- Joins two nylon beams face to face, together with a round pin that already locates them. The two pins are 8 to 72 mm apart, and that distance scatters by a few tenths of a millimetre.
- It must stop the beams from turning about the round pin, yet not fight the error in distance.
- Each beam is 7.8 mm thick, with 0.2 mm between the two. The holes are 4.9 mm, with a recess 6.2 mm across and 0.9 mm deep at both ends.
- Nothing may stand out beyond the beams' outer faces.
- Goes in by hand, stays in without glue, and comes out again when students rebuild.
- Load: about 2 N across the line of the holes.
- Twelve a year.

A second round pin would jam as soon as the holes' distance was off. So each shank is full size only across the line of the holes: two lands 1 mm wide, 4.94 mm apart, snug in the 4.9 mm hole. Along the line it is 4.4 mm, which leaves 0.25 mm each way in each beam.

A 5.6 mm collar, 2 mm thick, lies in the two facing recesses and has room to shift with the shank. At each end a 1.4 mm slot, 6 mm long, makes two prongs. Their 5.6 mm lips catch square on the far recess's floor and stay inside the beam. A 29 degree lead-in lets a thumb push them through, and pinching the prongs with fine tweezers frees them.

Each prong bends by 0.44 mm, as the corners of its 3.2 mm wide lip need more room in the round hole than its middle, which needs 0.35 mm. The prong is 1.8 mm thick, 3.4 mm wide at the slot and 1 mm at the land, so the land lies 1.05 mm from the neutral axis. With the lip's catch 5.2 mm from the slot's end, the strain there is 3 x 1.05 x 0.44 / 5.2² = 5.1%. Sintered PA12 can take that in a snap fit that is opened now and then, but only if the pin is built lying down in the powder bed, where it stretches by some 15% before it breaks. Built upright, it can break between its layers at about 4%. Outside the slot the pin is solid, since the diamond leaves little section to spare.

The part in CadQuery (millimetres):

```python
"""Diamond pin."""

import cadquery as cq

PITCH = 8
PLAY = 0.2  # a beam is this much thinner than the pitch, which leaves the gap between two
SNUG = 0.04  # interference of the lands in the hole, and play of the pin's tip on each side
HOLE_D = 4.9
RECESS_DEPTH = 0.9
PIN_SLOT, PIN_SLOT_L = 1.4, 6
PIN_LIP_D, PIN_LIP_W, PIN_LAND = 5.6, 3.2, 0.1  # a lead-in of 29 degrees and a square catch, higher than a moulded pin's
DIAMOND_LAND, DIAMOND_W = 1, 4.4  # a beam's second pin gives way along the line of the holes, whose distance scatters
BASE = (True, True, False)


def pin_shank():
    """One end of a friction pin, from its collar at the origin down Z. Two prongs snap their lips into the beam's far recess.

    The diamond pin is solid, and bears on a narrow land along each prong.
    """
    r, reach = (HOLE_D + SNUG) / 2, PITCH - PLAY
    seat, floor = PLAY / 2 + RECESS_DEPTH, reach + PLAY / 2 - RECESS_DEPTH  # collar and lips leave no end play
    collar = PIN_LIP_D / 2
    half = [
        (0, 0),
        (0, -reach),
        (HOLE_D / 2 - SNUG, -reach),
        (PIN_LIP_D / 2, -floor - PIN_LAND),
        (PIN_LIP_D / 2, -floor),
        (r, -floor),
        (r, -seat),
        (collar, -seat),
        (collar, 0),
    ]
    shank = cq.Workplane("XZ").polyline(half).close().revolve(360, (0, 0, 0), (0, 1, 0))

    end = cq.Workplane("XY", origin=(0, 0, -reach))
    slot = end.box(PIN_SLOT, PITCH, PIN_SLOT_L, centered=BASE)
    flats = end.rarray(1, PITCH + PIN_LIP_W, 1, 2).box(
        PITCH, PITCH, reach - floor + PLAY, centered=BASE
    )  # the lips are flat beside the slot

    side = [(r, DIAMOND_LAND / 2), (0, DIAMOND_W / 2), (-r, DIAMOND_LAND / 2)]
    around = (
        cq.Workplane("XY", origin=(0, 0, -floor))
        .circle(PITCH)
        .polyline(side + [(-x, -y) for x, y in side])
        .close()
        .extrude(floor - seat)
    )
    return shank.cut(slot).cut(flats).cut(around)


def friction_pin():
    shank = pin_shank()
    return shank.union(shank.rotate((0, 0, 0), (1, 0, 0), 180))


result = friction_pin()
```
